The top jet of a diffusion pump draws its vapour from the centre of the boiler. This part is the duct between them, and it also holds up the jet.

- Heights are above the boiler's floor.
- Bottom: a bell collects the vapour. Its roof is at 36 mm and has a 38.8 mm hole for the duct. The oil below is about 8 mm deep.
- At 290 mm the duct passes a 38.8 mm hole in the stage below. A stainless steel skirt with a 38.3 mm bore, fixed to the duct, rests there.
- A nozzle lip of the same bore and steel is fixed to it from 352 to 362 mm.
- Top: the jet cap sits on the duct's end at 376 mm and closes it. The cap's rim surrounds the last 3 mm.
- Vapour must come out between cap and lip. The jet's throat is 460 mm².
- The cap presses down with up to 600 N.
- Silicone oil vapour up to 250 °C, in vacuum.
- 300 a year.

All the bores along the duct are just over 38 mm, so a straight piece of stock tube fits them. It is 304, 38 mm across with a 1 mm wall, sawn to 348 mm. This steel welds readily to the skirt and lip.

The lower end is 28 mm above the floor. It dips 8 mm under the bell's roof, yet stays 20 mm above the working oil.

The cap closes the top, so vapour leaves through eight 9 mm holes in the side. They lie 4 to 13 mm below the end, 1 mm clear of the cap's rim and 1 mm above the lip. Together they open 8 x 63.6 = 509 mm², more than the 460 mm² throat, so the throat still sets the flow.

The webs between the holes carry the cap's load. Each is about 5.5 mm wide, so the stress is 600 / (8 x 5.5 x 1) = 14 MPa, which is low for this steel.

CAD program (CadQuery, mm):

```python
"""Vapour tube. Its lower end lies on z = 0, which is 28 mm above the boiler's floor.

BOILER_Z, FLOOR_Z, VAPOUR_Z and VAPOUR_TOP are heights above the pump's foot, 57 mm below that floor.
"""

import cadquery as cq

BOILER_Z = 48
FLOOR_T = 9
FLOOR_Z = BOILER_Z + FLOOR_T
JET_T = 1
BELL_H = 36
VAPOUR_D, VAPOUR_Z, VAPOUR_TOP = 38, FLOOR_Z + BELL_H - 8, 433
WINDOW_D, WINDOWS, WINDOW_DROP = 9, 8, 8.5


def ring(d, bore, length):
    return cq.Workplane("XY").circle(d / 2).circle(bore / 2).extrude(length)


window = cq.Workplane("YZ").circle(WINDOW_D / 2).extrude(3 * JET_T, both=True)
windows = (
    cq.Workplane("XY", origin=(0, 0, VAPOUR_TOP - VAPOUR_Z - WINDOW_DROP))
    .polarArray(VAPOUR_D / 2, 0, 360, WINDOWS)
    .eachpoint(lambda loc: window.val().moved(loc))
)

result = ring(VAPOUR_D, VAPOUR_D - 2 * JET_T, VAPOUR_TOP - VAPOUR_Z).cut(windows)
```
